A feeding boat's drum lies on two sloping cradle tubes. Toward its front end each tube needs a support standing on the front cross beam. Design that support.

Beam and cradle are both 30 x 30 mm square tube with 1.2 mm walls and corners rounded to 3 mm, in stainless 304, and the shop stocks it by the bar. The datum is the beam's flat top, on its centreline. Straight above it the cradle's underside is 50.1 mm up, and it falls 4.5 degrees toward the stern. The cradle runs fore and aft, and the beam runs across.

The loaded drum puts about 100 N on each support at rest; allow 300 N for bumps. Everything here gets wet and is hosed down. The supports are welded in with the rest of the frame, 400 a year.

Strength does not decide this piece: 300 N on about 135 mm² of tube wall is some 2 MPa. What matters is an easy, square weld at both ends, so I use the frame's own 30 x 30 x 1.2 mm tube. Its faces line up with those of the beam and the cradle, and there is no new stock to buy.

The foot is sawn square. The top is sawn at 4.5 degrees, 50.1 mm high on the centreline and lower toward the stern, so it lies flat against the cradle's underside. Two walls at each end miss the flat, though: the fore and aft ones at the foot and the side ones at the top face the other tube's rounded corners. There a gap opens from 0.6 mm at the wall's inner face to 3 mm at its outer face, so those seams are welded with filler rod. The other two close up tight.

Welded at both ends, the tube would be a sealed chamber, and hot air would blow through the last bit of weld. A 4 mm hole in the aft face, 12 mm above the foot, lets it out. Later it lets water out too, down to its own level.

CAD program (FreeCAD, mm):

```python
"""Post."""

import math
import FreeCAD as App
import Part
from FreeCAD import Vector

THICK = 3
DECK_Z = 230
RAIL_NUT = (8, 13, 18, 1.5, 16)
TUBE, TUBE_WALL, TUBE_R = 30, 1.2, 3
RAIL_PAD_T = RAIL_NUT[3]
RAIL_Z = DECK_Z + RAIL_PAD_T
FRAME_Z = RAIL_Z + THICK
FRONT_BEAM_X, REAR_BEAM_X = -160, 465
BEAM_TOP = FRAME_Z + TUBE
VENT_D = 4
VENT_Z = 12
TILT = 4.5
SLOPE = math.tan(math.radians(TILT))
CRADLE_REST_X = REAR_BEAM_X + TUBE / 2 - TUBE_R


def cradle_underside(x):
    """Height of the cradle tubes, which rest on the rear beam, at x."""
    return BEAM_TOP + (CRADLE_REST_X - x) * SLOPE + 0.01


def rounded_bar(size, radius, length):
    bar = Part.makeBox(size, size, length, Vector(-size / 2, -size / 2, 0))
    return bar.makeFillet(radius, [e for e in bar.Edges if e.BoundBox.ZLength > length / 2])


def square_tube(length):
    outer = rounded_bar(TUBE, TUBE_R, length)
    inner = rounded_bar(TUBE - 2 * TUBE_WALL, TUBE_R - TUBE_WALL, length)
    return outer.cut(inner)


POST_L = cradle_underside(FRONT_BEAM_X) - BEAM_TOP

post = square_tube(POST_L + TUBE)

# everything above the tilted top end
above = Part.makeBox(2 * TUBE, 2 * TUBE, 2 * TUBE, Vector(-TUBE, -TUBE, 0))
above.rotate(Vector(0, 0, 0), Vector(0, 1, 0), TILT)
above.translate(Vector(0, 0, POST_L))
post = post.cut(above)

# vents the welds and drains the post
vent = Part.makeCylinder(VENT_D / 2, 2 * TUBE_WALL, Vector(TUBE / 2, 0, VENT_Z), Vector(-1, 0, 0))
post = post.cut(vent)

result = post
Part.show(result)
```
